This sliding weight adds 0 to 100 g to a balance's reading over 147 mm of travel, against a pan arm of 64 mm, and must be correctable against a test weight on its own balance. Its bar is 12.5 mm high and 6.5 mm wide at the foot, with a front leaning back 17° and a back leaning forward 2.7°; 90° notches 1.3 mm deep cross the top every 14.7 mm, each 4.5 mm farther out than its scale line, and the scale covers the front face up to 10 mm high. Pupils must not get it off without tools, from its index it has 17 mm of room inward at the first notch and 14 mm outward at the last, and from the bar's lower back edge a neighbouring weight passes at y below −10 and z below −10 mm; 20,000 a year.

The travel sets the mass: 100 × 64/147 = 43.5 g. Zinc is dense enough to fit that into 20.5 mm of length, and die casting forms the whole passage for the bar.

Inside the saddle a 90° tooth, 4.5 mm from the index, sinks 0.4 mm into a notch and centres on both flanks by weight. The front lip reaches down to 10.1 mm above the bar's foot, so the scale stays visible.

The lip overlaps the bar by 2.4 mm, while a ledge under the bar allows only 0.75 mm of lift. A hole in front of the bar takes a 1.5 mm spring pin, which stops the weight rolling off. The ledge falls away along the bar, so a low push rocks the tooth out instead of jamming it.

The back is cored from below to avoid a thick lump. A 3.5 mm hole in one end, nominally 8 mm deep, trims the reading by 0.15 g per mm.

The part in FreeCAD (millimetres):

```python
"""Small poise."""

import FreeCAD as App
import Part
from FreeCAD import Vector
from math import radians, sin, tan

BAR_H, BAR_W, BAR_LEAN, BAR_DRAFT = 12.5, 6.5, 17, 2.7
TOOTH_X, NOTCH = {"middle": 13.5, "rear": 4.5}, 1.3  # tooth from the poise's index, depth of the 90 degree notches
PLAY, ROOF_GAP, WAY_DRAFT, LIP_Z, LIFT = 0.4, 0.1, 0.6, 10.1, 0.75
TOOTH_ANGLE, TOOTH_IN = 90, 0.4  # as steep as its notch, the tooth draws the poise home against the drag of its heel
HEEL_SLOPE = 6
KEEPER_Y = -8
SMALL_KEEPER = (0, 2.2, 1.5, 8)
BIG_L = 41
BIG_BLOCK = ((-18, 16), (-27, -6.5))
SMALL_L, SMALL_TOP, SMALL_BACK, SMALL_FOOT = 20.5, 17, 10, (-11, -8, -15)
SMALL_CORE, SMALL_TRIM, SMALL_TRIM_AT = -0.3, (3.5, 8), (5, 3)  # the trim hole sets the span; its depth gives 0.5 g either way


def outline(points, radius=0, x=0):
    """A closed (y, z) polygon across the bar at x, with rounded corners."""
    corners = [Vector(x, y, z) for y, z in points]
    if not radius:
        return Part.makePolygon(corners + corners[:1])
    arcs = []
    for i, corner in enumerate(corners):
        before = (corners[i - 1] - corner).normalize()
        after = (corners[(i + 1) % len(corners)] - corner).normalize()
        half = before.getAngle(after) / 2
        reach = radius / tan(half)
        middle = (before + after).normalize() * (radius / sin(half) - radius)
        arcs.append((corner + before * reach, corner + middle, corner + after * reach))
    edges = []
    for i, arc in enumerate(arcs):
        edges.append(Part.LineSegment(arcs[i - 1][2], arc[0]).toShape())
        edges.append(Part.Arc(*arc).toShape())
    return Part.Wire(edges)


def drafted(wire, length, taper):
    """A solid that runs the length both ways along x from its outline, drafted toward its ends."""
    end = wire.makeOffset2D(-length * tan(radians(taper)), join=2).Wires[0]
    left, right = [Part.makeLoft([wire, end.translated(Vector(x, 0, 0))], True) for x in (-length, length)]
    return left.fuse(right)


def prism(points, y, depth):
    """A closed (x, z) polygon at y, extruded by the depth along y."""
    corners = [Vector(x, y, z) for x, z in points]
    return Part.Face(Part.makePolygon(corners + corners[:1])).extrude(Vector(0, depth, 0))


def face_y(z):
    """The leaning front of a bar, z above its lower back edge."""
    return z * tan(radians(BAR_LEAN)) - BAR_W


def back_y(z):
    return -z * tan(radians(BAR_DRAFT))


def bar_way(name):
    """The passage of a poise for its bar, drafted both ways from the tooth. A ledge under the bar stops the poise before its lip can clear. The ledge falls away
    toward the heel, so that a poise which is pushed low down rears on its far end and draws the tooth out, and cannot wedge."""
    roof, floor, flank = BAR_H + ROOF_GAP, BIG_BLOCK[1][1], tan(radians(TOOTH_ANGLE / 2))
    x, run = TOOTH_X[name], BIG_L + 1
    section = [
        (PLAY + back_y(floor), floor),
        (PLAY + back_y(roof), roof),
        (face_y(roof) - PLAY, roof),
        (face_y(LIP_Z) - PLAY, LIP_Z),
        (-25, LIP_Z),
        (-25, floor),
    ]
    ledge = prism(
        [
            (x, -LIFT),
            (x - run, -LIFT - run * tan(radians(HEEL_SLOPE))),
            (x - run, floor - 2),
            (x + run, floor - 2),
            (x + run, -LIFT - run * tan(radians(2))),
        ],
        -BIG_L,
        2 * BIG_L,
    )
    tip, root = NOTCH - TOOTH_IN * flank, NOTCH + flank
    tooth = prism(
        [
            (x + tip, BAR_H - TOOTH_IN),
            (x + root, BAR_H + 1),
            (x - root, BAR_H + 1),
            (x - tip, BAR_H - TOOTH_IN),
        ],
        -6,
        12,
    )
    return drafted(outline(section, x=x), BIG_L, -WAY_DRAFT).cut(ledge).cut(tooth)


def poise(name, section, length, top, front, mark):
    body = drafted(outline(section, 0.8), length / 2, 0.6)
    ends = [face for face in body.Faces if abs(abs(face.CenterOfMass.x) - length / 2) < 1e-4]
    body = body.makeFillet(0.4, [edge for face in ends for edge in face.Edges])
    index = prism([(0, LIP_Z + 0.2), (mark / 2, top - 0.8), (-mark / 2, top - 0.8)], front + 0.5, -0.8)
    return body.fuse(index).cut(bar_way(name))


def small_pocket():
    z = SMALL_FOOT[2] - 1
    inset = (SMALL_CORE - z) * tan(radians(2.5))
    wires = []
    for level, d in ((z, 0), (SMALL_CORE, inset)):
        x, y0, y1 = SMALL_L / 2 - 2.8 - d, 1.7 + d, 6.7 - d
        corners = [(-x, y0), (x, y0), (x, y1), (-x, y1), (-x, y0)]
        wires.append(Part.makePolygon([Vector(a, b, level) for a, b in corners]))
    return Part.makeLoft(wires, True, True)  # cores the back from below


def small_poise_casting():
    y0, z0, heel = SMALL_FOOT
    section = [(-6, 0), (-6, SMALL_TOP), (2, SMALL_TOP), (4.5, 9), (SMALL_BACK, 4), (SMALL_BACK, heel), (-1, heel), (-3, z0), (y0, z0), (y0, 0)]
    return poise("rear", section, SMALL_L, SMALL_TOP, -6, 5.5).cut(small_pocket())


x, _, d, long = SMALL_KEEPER
keeper_hole = Part.makeCylinder(d / 2, long, Vector(x, KEEPER_Y, SMALL_FOOT[1]))

# a blind hole with the drill's point
trim_d, trim_depth = SMALL_TRIM
inward = Vector(-1, 0, 0)
trim_hole = Part.makeCylinder(trim_d / 2, trim_depth, Vector(SMALL_L / 2, *SMALL_TRIM_AT), inward).fuse(
    Part.makeCone(trim_d / 2, 0, 0.3 * trim_d, Vector(SMALL_L / 2 - trim_depth, *SMALL_TRIM_AT), inward)
)

result = small_poise_casting().cut(keeper_hole).cut(trim_hole).removeSplitter()
Part.show(result)
```
